- Joins a landing leg's socket to a skid on a 445 kg cargo drone.
- The skid is a 35 mm tube of hardened 7075 with a 3 mm wall, straight here and bent up at its front end. Welding heat would spoil it.
- The socket is a 6061 tube, 40 × 2.2 mm. It meets this part's middle from above, 22° from upright, and never has to come off it.
- Load: 3.7 kN down through the socket at a 2 g touchdown, plus drag along the skid on rough ground.
- The part must not slide or turn on the skid, and a worn skid must be replaceable.
- Wet grass, grit and stones.
- Needed: 160 a year.

Because the skid can't be heated, the weld has to sit on a separate piece that slides over it. A length of 40 × 2.2 mm tube does this. Its bore of 35.6 mm passes over the 35 mm skid, and in 6061 it matches the socket for welding.

Two M6 bolts go through sleeve and skid, 76 mm apart, in 6.1 mm holes. The socket covers the middle 40 mm, so the holes stay about 15 mm clear of it and its weld. At 110 mm long, the sleeve leaves 17 mm from each hole's centre to the end.

The bolts lie level. They let the sleeve drop only 0.1 mm, but its gap round the skid is 0.3 mm. So on soft ground the bolts carry the touchdown load, besides resisting sliding and turning. Each bolt crosses the sleeve's wall twice, which makes four places to share 3.7 kN: 0.9 kN of shear at each, little for M6, and 3700 / (4 × 6 × 2.2) = 70 MPa on the holes, which 6061 bears even where welding has softened it. The sleeve is also the lowest point, 2.5 mm below the skid. It takes the wear on hard ground.

CAD program (CadQuery, mm):

```python
"""Skid sleeve. Z runs along the skid from the sleeve's end; the bolts lie level along X, and up is -Y."""

import cadquery as cq

SOCKET_D = 40
SOCKET_WALL = 2.2
TEE_LENGTH, TEE_BOLTS, TEE_HOLE = 110, 76, 6.1  # each socket is welded to a sleeve that is bolted on the skid, so the skid keeps its temper


def skid_sleeve_holes():
    return (
        cq.Workplane("YZ")
        .pushPoints([(0, TEE_LENGTH / 2 + k * TEE_BOLTS / 2) for k in (-1, 1)])
        .circle(TEE_HOLE / 2)
        .extrude(SOCKET_D, both=True)
    )


d = SOCKET_D
wall = SOCKET_WALL
length = TEE_LENGTH

result = (
    cq.Workplane("XY")
    .circle(d / 2)
    .circle(d / 2 - wall)
    .extrude(length)
    .cut(skid_sleeve_holes())
)
```
